As the neck of a moving display animal nods, its head has to stay level. This link does that: it joins a pin on the fixed chest to a pin on the head, 74.8 mm apart, parallel to the neck and equal to it in length. At each end an M3 screw clamps a flanged brass bush, 3.2 mm in bore and 7 mm over its flange, against the link's outer face; the bush turns in the neighbouring plate, whose inner face lies 0.65 mm from the link. When somebody lifts the 1 kg product by the nose, or presses the nose down, the link sees about 40 N of pull or push. We need 200 a year, for indoor use.

Push is the case to check, because a thin link buckles before it tears. A straight bar 4.5 mm wide and 2 mm thick has a second moment of 3 mm⁴, so with pinned ends it buckles at π² × 70,000 × 3 / 74.8², about 370 N, against the 40 N asked. Aluminium 5052 sheet is therefore enough.

Each end swells to an eye 8.5 mm across, wider than the 7 mm bush flange, so the flange seats fully. Fillets of 1.5 mm lead the bar into the eyes. The holes are 3.2 mm, plain clearance for M3: the bushes are clamped here and do their turning in the neighbours, so laser-cut holes will do without reaming.

CAD program (FreeCAD, mm):

```python
"""Head stay."""

import math
import FreeCAD as App
import Part
from FreeCAD import Vector


def polar(length, angle):
    return Vector(length * math.cos(math.radians(angle)), length * math.sin(math.radians(angle)), 0)


def heading(start, end):
    return math.degrees(math.atan2((end - start).y, (end - start).x))


ZERO = Vector(0, 0, 0)
UP = Vector(0, 0, 1)
BAR_T = 2
M3_CLEAR = 3.2
EYE_R = 4.25
ROD_R = 2.25
BLEND_R = 1.5
SHOULDER = Vector(125, 158, 0)
HEAD_PIVOT = Vector(190, 195, 0)
STAY_ARM = polar(14, -50)  # equal at both ends, so that the head stays level
STAY_ANCHOR, STAY_PIN = SHOULDER + STAY_ARM, HEAD_PIVOT + STAY_ARM


def blend(side, radius):
    """Rounds the inside corner where the bar and the eye run into each other."""
    reach = math.sqrt((EYE_R + BLEND_R) ** 2 - (radius + BLEND_R) ** 2)
    turn = math.degrees(math.atan2(radius + BLEND_R, reach))
    centre = Vector(reach, side * (radius + BLEND_R), 0)
    on_eye = polar(EYE_R, side * turn)
    middle = centre + polar(BLEND_R, side * (225 + turn / 2))
    on_bar = Vector(reach, side * radius, 0)
    return on_eye, middle, on_bar


def plate(start, end, radius, thickness=BAR_T):
    span = end - start
    length = span.Length
    eye_1, middle_1, bar_1 = blend(-1, radius)
    eye_2, middle_2, bar_2 = blend(1, radius)

    # one eye and one side of the bar, along x; the other half is the same, turned about the middle
    half = [
        Part.Arc(bar_1, middle_1, eye_1).toShape(),
        Part.Arc(eye_1, Vector(-EYE_R, 0, 0), eye_2).toShape(),
        Part.Arc(eye_2, middle_2, bar_2).toShape(),
        Part.LineSegment(bar_2, Vector(length - bar_2.x, radius, 0)).toShape(),
    ]
    other = [e.rotated(Vector(length / 2, 0, 0), UP, 180) for e in half]
    outline = Part.Face(Part.Wire(half + other))

    piece = outline.extrude(UP * thickness).rotated(ZERO, UP, heading(start, end))
    holes = [Part.makeCylinder(M3_CLEAR / 2, thickness + 2, place - UP) for place in (ZERO, span)]
    return piece.cut(holes)


start = STAY_ANCHOR
end = STAY_PIN
radius = ROD_R

result = plate(start, end, radius)
Part.show(result)
```
